A gearmotor's shaft drives an off-road wheel through this part, which turns in two bearings. All distances are outward from the motor bracket's face.

- Shaft: 6 mm, with a flat 2.5 mm from its axis; the flat runs from 6 to 18.5 mm, where the shaft ends.
- Bearings: 12 mm bore from 4 to 9 mm, 15 mm bore from 20 to 25 mm. Both are pressed on before the unit enters its housing, which ends at 25 mm.
- A 5 mm hole in the housing, 14.5 mm out, gives access for locking the shaft.
- Wheel: a 12 mm hexagon socket from 28 to 34 mm, then a 4 mm disc with a hole for an M4 centre screw.
- Torque: 1.3 N m rated, 3 N m peak.
- Wheel load: up to 62 N, with 50 N sideways at 65 mm radius.
- Damp soil. Eight a year.

Brass C360 turns cleanly and does not rust in damp soil. Journals and shaft bore are cut in one chucking, so they run true to each other.

Both bearings go on from the inner end. The 15 mm one passes the 12 mm journal and a 14.8 mm waist, then stops on a 17 mm collar; the 12 mm one stops on the waist. The journals are 0.01 mm over size for a press fit.

The last 6.5 mm are milled to a 12 mm hexagon. The wheel's disc clamps against the end face, with an M4 thread in the centre.

The 6 mm bore is 16 mm deep. An M4 set screw in the waist, 10.5 mm from the inner end, bears on the shaft's flat. At 3 N m the edge of its 2.5 mm tip, 1.25 mm off the axis, presses with about 2.4 kN. That may mark the flat, and is to be tested.

CAD program (CadQuery, mm):

```python
"""Hub. z points outward from its inner end, which lies 4 mm out from the motor bracket's face."""

import math

import cadquery as cq

SHAFT_D = 6
BEARING_BORES = (12, 15)
BEARING_W = 5
BEARING_SPAN = 16
HUB_AF = 12
HUB_L = 30
HUB_BORE_L = 16
SET_SCREW_AT = 10.5
HUB_D = 17
HUB_WAIST_D = 14.8
HUB_END_D = 11.8
HEXAGON_L = 6.5
JOURNAL_DS = [d + 0.01 for d in BEARING_BORES]
LEAD_IN = 0.3


def half_section(*points):
    """An outline of (radius, z) to revolve."""
    return cq.Workplane("XZ").polyline(points).close()


def hub_steps():
    """The turned side of the hub as (diameter, z): journal, waist, journal and collar, each journal with its lead-in."""
    (small, big), collar = JOURNAL_DS, BEARING_SPAN + BEARING_W
    return [
        (small - 2 * LEAD_IN, 0),
        (small, LEAD_IN),
        (small, BEARING_W),
        (HUB_WAIST_D, BEARING_W),
        (HUB_WAIST_D, BEARING_SPAN - LEAD_IN),
        (big, BEARING_SPAN),
        (big, collar),
        (HUB_D, collar),
    ]


hub = half_section(
    (0, 0),
    *[(d / 2, z) for d, z in hub_steps()],
    (HUB_D / 2, HUB_L - (HUB_D - HUB_END_D) / 2),
    (HUB_END_D / 2, HUB_L),
    (0, HUB_L),
).revolve(360, (0, 0, 0), (0, 1, 0))

hexagon = (
    cq.Workplane("XY")
    .workplane(offset=HUB_L)
    .circle(HUB_D)
    .polygon(6, HUB_AF / math.cos(math.pi / 6))
    .extrude(-HEXAGON_L)
)

bore = half_section(
    (0, 0),
    (SHAFT_D / 2 + LEAD_IN, 0),
    (SHAFT_D / 2, LEAD_IN),
    (SHAFT_D / 2, HUB_BORE_L),
    (2, HUB_BORE_L + 0.6),
    (2, HUB_L),
    (0, HUB_L),
).revolve(360, (0, 0, 0), (0, 1, 0))  # shaft bore, M4

set_screw = cq.Workplane("XZ").center(0, SET_SCREW_AT).circle(4 / 2).extrude(-HUB_D)  # M4

result = hub.cut(hexagon).cut(bore).cut(set_screw)
```
